A laboratory balance holds its beam level with a coil in a magnet's ring gap. The former carries the winding and hangs it from the beam. Heights are from the top of the magnet's pole plate.

- Winding: 600 turns of 0.1 mm copper wire, about 0.12 mm over the enamel, 6 mm high, centred at -2.5 mm.
- Pole plate: 23 mm across, inside the coil. Outer steel cup: 30.4 mm bore, floor at -14.5 mm.
- Cup's lid: from +5.5 to +7 mm, with a 12 mm central hole.
- Beam: underside at +20.5 mm, 1.5 mm thick, with a 3.1 mm hole on the coil's axis, between two cheeks 13 mm apart.
- The coil moves 0.95 mm up and down and up to 0.15 mm sideways, touching nothing.
- Force at full load: 0.08 N.
- Non-magnetic and light; the winding must be insulated from it.
- 3,000 a year.

The winding must surround the pole plate, yet hang from a beam above the lid. So the former is a shallow inverted cup with a slim hub on top, turned in one piece to keep the winding concentric with the hub. Aluminium 6061-T6 is light and non-magnetic, and 10 µm of anodising insulates the wire.

The gap fixes the radii. A 24.2 mm bore clears the pole plate by 0.6 mm, and a 29 mm outside clears the cup by 0.7 mm. Between them, a 0.8 mm wall leaves a groove 1.6 mm deep and 6 mm high: 9.6 mm² for 600 x 0.12² = 8.6 mm² of wire.

The cup's top is 1 mm thick and lies 1.7 mm above the pole plate, so 0.75 mm remains on the axis when the coil is lowest. The 7 mm hub passes the lid's hole with 2.5 mm all round and ends against the beam. An M3 thread, 6 mm deep, takes one screw from above.

CAD program (CadQuery, mm):

```python
"""Coil former, hub up. z = 0 is its lower rim, 6.3 mm below the top of the pole plate.

PAD_Z, LEVER_TOP_Z, POLE_Z and FORMER_Z are heights above the bench, where the top of the pole plate is at 35.5 mm.
"""

import cadquery as cq

PAD_Z = 16
LEVER_TOP_Z = 57.5
SHEET_T = 1.5
YOKE_FLOOR = 5
MAGNET_H = 10
MAGNET_SEAT = 0.5
POLE_H = 5
FORMER_BORE, FORMER_D, FORMER_WALL, FORMER_DEPTH, WINDING_H, HUB_D = 24.2, 29, 0.8, 8, 6, 7
POLE_Z = PAD_Z + YOKE_FLOOR - MAGNET_SEAT + MAGNET_H
FORMER_Z = POLE_Z + (POLE_H - WINDING_H) / 2 - FORMER_WALL
FORMER_H = LEVER_TOP_Z - SHEET_T - FORMER_Z
SEAT_D = FORMER_BORE + 2 * FORMER_WALL

# M3 thread in the hub
TAP_D, DRILL_D, TAP_DEPTH, PITCH = 3, 2.5, 6, 0.5
DRILL_DEPTH = TAP_DEPTH + 4 * PITCH


def turned(profile):
    return cq.Workplane("XZ").polyline(profile).close().revolve(360, (0, 0, 0), (0, 1, 0))


top = FORMER_DEPTH + 1
body = turned([
    (FORMER_BORE / 2, 0), (FORMER_D / 2, 0), (FORMER_D / 2, top), (HUB_D / 2, top),
    (HUB_D / 2, FORMER_H), (0, FORMER_H), (0, FORMER_DEPTH), (FORMER_BORE / 2, FORMER_DEPTH),
])

winding = (
    cq.Workplane("XY", origin=(0, 0, FORMER_WALL))
    .circle((FORMER_D + 1) / 2)
    .circle(SEAT_D / 2)
    .extrude(WINDING_H)
)

# What drill and tap take away
former_hole = turned([
    (0, FORMER_H),
    (TAP_D / 2, FORMER_H),
    (TAP_D / 2, FORMER_H - TAP_DEPTH),
    (DRILL_D / 2, FORMER_H - TAP_DEPTH),
    (DRILL_D / 2, FORMER_H - DRILL_DEPTH),
    (0, FORMER_H - DRILL_DEPTH - 0.6 * DRILL_D / 2),
])

result = body.cut(winding).cut(former_hole)
```
